A 556 g battery, 144 x 49 x 36 mm, hangs crosswise under a drone, and this flat piece carries it. Positions are from the aircraft's axis, across and then aft. The battery's middle is 8 mm to starboard and 84 mm aft. Four mounts with M3 screws hold the tray from above, at 30 mm to each side, 48 and 104 mm aft. The screws' heads lie under the tray, and a 5 mm foam pad keeps the battery clear of them.

A 21 mm strap round battery and tray lies on the aircraft's axis, and a 4.8 mm cable tie lies 51 mm to each side. Screws higher up must stay within reach of a hex key from below: 41.9 mm out at 96.5 aft, and 62.6 mm out at 84.5 aft. A hard landing pulls the battery down with about 40 N. We build 3,000 aircraft a year.

The piece is flat and 3,000 a year is modest, so I rout it from 2 mm phenolic laminate and need no mould. If the strap took all 40 N midway between mounts 60 mm apart, the moment would be 600 N mm. On a section 49 mm wide that is about 18 MPa, which the sheet carries easily.

Behind the strap's slot and at the ties the deck is 49 mm deep, as deep as the battery, so strap and ties lie straight against both. It is 114 mm wide, which supports the ties and still clears the outer pair of screws. Two 6 mm holes let a key through to the inner pair.

The front mounts lie ahead of the battery, so two horns, 13 mm wide, reach forward to them. The strap passes through a 24 x 3.5 mm slot at the battery's front edge, which keeps it from wandering sideways. Inside corners are rounded for the cutter.

CAD program (build123d, mm):

```python
"""Battery tray. Two horns reach forward to the front mounts, and the deck is as deep as the battery; y runs aft from the aircraft's axis."""

import math
from build123d import *

ARM_STEP = 60
RAIL_X = 30
LAMINATE_T = 2
CLEAR = {2: 2.2, 2.5: 2.7, 3: 3.2}  # clearance holes by thread
OUTER_SCREW = (104.5, 12)
TRAY_MOUNTS_Y = (48, 104)
BATTERY = (144, 49, 36)
BATTERY_Y = 84
TRAY_FRONT, TRAY_BAY, TRAY_HALF, TRAY_HORN, TRAY_SLOT = 32, 52, 57, 6.5, (24, 3.5)
DRIVER_HOLE = 6  # in the tray, under two arm screws
BATTERY_TIE_X = 51
SIDES = (1, -1)


def polar(r, angle, across=0):
    a = math.radians(angle)
    return r * math.cos(a) - across * math.sin(a), r * math.sin(a) + across * math.cos(a)


CROSS_SCREWS = [polar(OUTER_SCREW[0], k * ARM_STEP, s * OUTER_SCREW[1]) for k in (1, 2) for s in (-1, 1)]

front, back = BATTERY_Y - BATTERY[1] / 2, BATTERY_Y + BATTERY[1] / 2
inner, outer = RAIL_X - TRAY_HORN, RAIL_X + TRAY_HORN
half = [(inner, TRAY_BAY), (inner, TRAY_FRONT), (outer, TRAY_FRONT), (outer, TRAY_BAY - 12), (BATTERY_TIE_X - 5, front), (TRAY_HALF, front), (TRAY_HALF, back)]
with BuildPart() as tray:
    with BuildSketch() as plan:
        Polygon(*half, *[(-x, y) for x, y in half[::-1]], align=None)
        fillet([v for v in plan.vertices() if abs(v.Y - TRAY_BAY) > 0.1], 3)
        fillet([v for v in plan.vertices() if abs(v.Y - TRAY_BAY) < 0.1], TRAY_BAY - TRAY_FRONT - 4)
        with Locations((0, front - TRAY_SLOT[1] / 2)):
            SlotOverall(*TRAY_SLOT, mode=Mode.SUBTRACT)
        with Locations(*[(s * RAIL_X, y) for y in TRAY_MOUNTS_Y for s in SIDES]):
            Circle(CLEAR[3] / 2, mode=Mode.SUBTRACT)
        with Locations(*CROSS_SCREWS[1:3]):
            Circle(DRIVER_HOLE / 2, mode=Mode.SUBTRACT)
    extrude(amount=LAMINATE_T)

result = tray.part
```
